Under the scanner window at the front of a mobile robot, this part closes the bottom of a removable painted steel shell, which is lowered from above over a fixed floor plate. From the floor point below the middle of the front face, the shell's outline runs 80 mm to each side and then slants to 205 mm out and 82 mm back; the floor plate lies between 88 and 90 mm up with its edge 27.5 mm inside that outline, two posts of the panel above come down to 113 mm at the rear ends of the slanted sides, where the shell's side walls begin and reach down to 88 mm, and the scanner's beam passes 134 mm up. It carries no steady load but meets kerb edges, must pass over an 80 mm step, and is needed 100 times a year.

Since the shell comes down from above, nothing of it may reach under the floor plate. The skirt therefore has a flat lip that lies round the plate, flush with its underside at 88 mm. It passes over an 80 mm step with 8 mm to spare. The lip is 25 mm wide, which leaves a 2.5 mm gap to the plate for lowering the shell.

Three walls are bent up from the lip, one at the front and one at each slanted side, and end 113 mm up, where the posts are welded on. That is 21 mm below the beam. The rear edges of the slanted walls are welded to the shell's side walls. The right-angled lip also stiffens a band that is only 25 mm high and is held just at its rear ends.

The material is 1.5 mm DC01, laser-cut and folded. The walls meet at two open corners, which are welded before the shell is coated.

The model, in build123d:

```python
"""Nose skirt. The origin is on the floor, midway between the robot's axles; the front face is at x = -356, and z points up."""

import math
from build123d import *

WHEELBASE = 386
AXLE_X = WHEELBASE / 2
LENGTH, TOP_Z, SKIRT_Z, SHELL_Y = 726, 273, 80, 205
OVERHANG_Z = 88  # underside of nose and tail, which reach an 80 step before the tyres do
SHELL_T, SHELL_R, SEAM_GAP, WELD_GAP = 1.5, 2, 0.2, 0.02
SLOPE = 28
NOSE_X, NOSE_Y, CHEEK_X, BROW_X, FACET_Y = -356, 80, -274, -153, 135
CREST_X, HAUNCH_X = 247, 303
TAIL_X, TAIL_Y = NOSE_X + LENGTH, 103
SLOT_Z = 126
SLOT_H = 26
TAIL_SLOT_Z = 132
LIP_W = 25  # bottom flanges of the skirts
FALL = math.tan(math.radians(SLOPE))
RIDGE_X = -221
NOSE_Z = TOP_Z - (RIDGE_X - NOSE_X) * FALL
SIDES = (-1, 1)


def shell_facets():
    """The corners of each facet on the outer skin. At a seam, the facet listed first laps over the other."""
    knee_x = NOSE_X + (CHEEK_X - NOSE_X) * (FACET_Y - NOSE_Y) / (SHELL_Y - NOSE_Y)
    pair = lambda x, y, z: {s: (x, s * y, z) for s in SIDES}
    nose, knee = pair(NOSE_X, NOSE_Y, NOSE_Z), pair(knee_x, FACET_Y, NOSE_Z + (knee_x - NOSE_X) * FALL)
    ridge, brow, crest = pair(RIDGE_X, FACET_Y, TOP_Z), pair(BROW_X, SHELL_Y, TOP_Z), pair(CREST_X, SHELL_Y, TOP_Z)
    cheek = pair(CHEEK_X, SHELL_Y, TOP_Z - (BROW_X - CHEEK_X) * FALL)
    haunch = pair(HAUNCH_X, SHELL_Y, TOP_Z - (HAUNCH_X - CREST_X) * FALL)
    tail = pair(TAIL_X, TAIL_Y, TOP_Z - (TAIL_X - CREST_X) * FALL)
    across = lambda *pairs: [p[-1] for p in pairs] + [p[1] for p in reversed(pairs)]
    low = lambda p: {s: (*p[s][:2], OVERHANG_Z) for s in SIDES}
    sill = [pair(s * AXLE_X, SHELL_Y, SKIRT_Z) for s in SIDES]
    facets = {"top": across(ridge, brow, crest), "front slope": across(nose, knee, ridge), "rear slope": across(crest, haunch, tail)}
    for name, corners in (("facet", (knee, cheek, brow, ridge)), ("side", (brow, cheek, low(cheek), *sill, low(haunch), haunch, crest)),
                          ("nose cheek", (nose, knee, cheek, low(cheek), low(nose))), ("tail cheek", (tail, haunch, low(haunch), low(tail)))):
        facets |= {f"{name} {s}": [p[s] for p in corners] for s in SIDES}
    facets |= {"nose": across(nose, low(nose)), "nose lip": across(low(nose), low(cheek)),
               "tail": across(tail, low(tail)), "tail lip": across(low(tail), low(haunch))}
    return {name: [Vector(p) for p in corners] for name, corners in facets.items()}


def fold_up(base, flanges, relief=0):
    """Adds a base panel of the shell and its edge flanges, with their bends, to the part in hand."""
    facets = shell_facets()
    rank, inside = list(facets), Vector(0, 0, (SKIRT_Z + TOP_Z) / 2)

    def inward(name):
        a, b, c = facets[name][:3]
        normal = (b - a).cross(c - b).normalized()
        return normal if normal.dot(inside - a) > 0 else -normal

    def flat_part(name):
        """A facet's corners, set back for its bends and seams, and the ends of each edge at which a bend starts."""
        corners, normal, edges = facets[name], inward(name), []
        middle = sum(corners, Vector()) / len(corners)
        for a, b in zip(corners, corners[1:] + corners[:1]):
            other = next((n for n in rank if n != name and a in facets[n] and b in facets[n]), None)
            angle = math.radians(normal.get_angle(inward(other))) if other else 0
            folded = base in (name, other) and (name in flanges or other in flanges) and other
            if folded:
                setback = (SHELL_R + SHELL_T) * math.tan(angle / 2)
            else:
                gap = SEAM_GAP if other in flanges else WELD_GAP
                setback = SHELL_T * math.sin(angle) + gap if other and rank.index(other) < rank.index(name) else 0
            into = normal.cross(b - a).normalized()
            into = into if into.dot(middle - a) > 0 else -into
            edges.append((a + into * setback, (b - a).normalized(), into, folded))
        outline = [p + way * ((q - p).dot(into) / way.dot(into)) for (p, way, _, _), (q, _, into, _) in zip(edges[-1:] + edges, edges)]
        return outline, {e[3]: (k, (k + 1) % len(outline), e[2]) for k, e in enumerate(edges) if e[3]}

    (panel, folds), normal = flat_part(base), inward(base)
    extrude(Face(Wire.make_polygon(panel)), SHELL_T, dir=normal)
    for name in flanges:
        (i, j, into), (outline, own) = folds[name], flat_part(name)
        a, way = panel[i], normal.cross(into)
        flange = outline[own[base][1]:] + outline[:own[base][1]]
        reach = [sorted((p - a).dot(way) for p in line) for line in ((a, panel[j]), (flange[0], flange[-1]))]
        low, high = max(reach[0][0], reach[1][0]), min(reach[0][1], reach[1][1])
        strip = [a + way * (low + relief), a + way * (high - relief)]
        revolve(Face(Wire.make_polygon(strip + [p + normal * SHELL_T for p in strip[::-1]])), Axis(a + normal * (SHELL_R + SHELL_T), way), normal.get_angle(inward(name)))
        for _ in SIDES:  # a sharp corner that would stand in the next bend is cut square
            along = (flange[0] - a).dot(way)
            over, run = along - min(max(along, low), high), (flange[0] - flange[1]).dot(way)
            if abs(over) > 0.01 and over * run > 0.01:
                flange[:1] = [flange[0] - way * over, flange[0] + (flange[1] - flange[0]) * (over / run)]
            flange.reverse()
        extrude(Face(Wire.make_polygon(flange)), SHELL_T, dir=inward(name))


def shell_plan(inset, z):
    """The shell's outline seen from above, less inset all round."""
    half = [(NOSE_X, NOSE_Y), (CHEEK_X, SHELL_Y), (HAUNCH_X, SHELL_Y), (TAIL_X, TAIL_Y)]
    with BuildSketch(Plane.XY.offset(z)) as plan:
        Polygon(*[(x, -y) for x, y in half], *reversed(half), align=None)
        offset(amount=-inset, kind=Kind.INTERSECTION)
    return plan.sketch


SLOT_FLOORS = {"nose": Plane.XY.offset(SLOT_Z - SLOT_H / 2), "tail": Plane.XY.offset(TAIL_SLOT_Z - SLOT_H / 2)}
name = "nose"

with BuildPart() as band:
    fold_up(f"{name} lip", [name, f"{name} cheek -1", f"{name} cheek 1"], SHELL_T)
    split(bisect_by=SLOT_FLOORS[name], keep=Keep.BOTTOM)
    extrude(shell_plan(LIP_W, OVERHANG_Z), SHELL_T, dir=(0, 0, 1), mode=Mode.SUBTRACT)

result = band.part
```
